- Holds up the lower of two satellite receivers at a drone's nose. Heights in mm from the top of the deck.
- Foot: a socket with a 4.1 bore, floor at 8, mouth at 18.
- Head: a socket with a 4.1 bore, 10 deep. It carries the receiver, whose base lies 2 above the socket's floor. The receiver is 48 across, 14 high and 32 g; the head weighs about 5 g.
- The other receiver, also 48 across, stands on its own mast 44 to the side. The underside of its holder is at 102.5.
- The battery behind reaches 71, apart from its plug and lead, and the receiver should look over it at the sky.
- Landings at 3 g; outdoors. 500 a year.

The receivers are 48 mm wide on masts 44 mm apart, so they cannot stand at one height, and this one has to pass below its neighbour. That limits the length. With 71 mm, the receiver's base is at 81 mm, 10 mm above the battery, and its top is at 95 mm, 7.5 mm under the other holder.

The sockets settle the diameter: a 4 mm rod leaves 0.1 mm for adhesive and is bonded 10 mm deep at each end. In a 3 g jolt from the side, 37 g pull with 1.1 N about 70 mm above the foot's mouth. That is 12 MPa, so strength is no issue. I choose 7075 because its high yield lets the mast spring back from knocks in handling.

It is plain rod, sawn to length, with nothing to machine.

The model, in FreeCAD:

```python
"""Short mast. z counts up from its lower end, which stands 8 above the top of the deck."""

import FreeCAD as App
import Part
from FreeCAD import Vector

MAST_D = 4
MAST_L = (94, 71)

length = MAST_L[1]

result = Part.makeCylinder(MAST_D / 2, length)
Part.show(result)
```
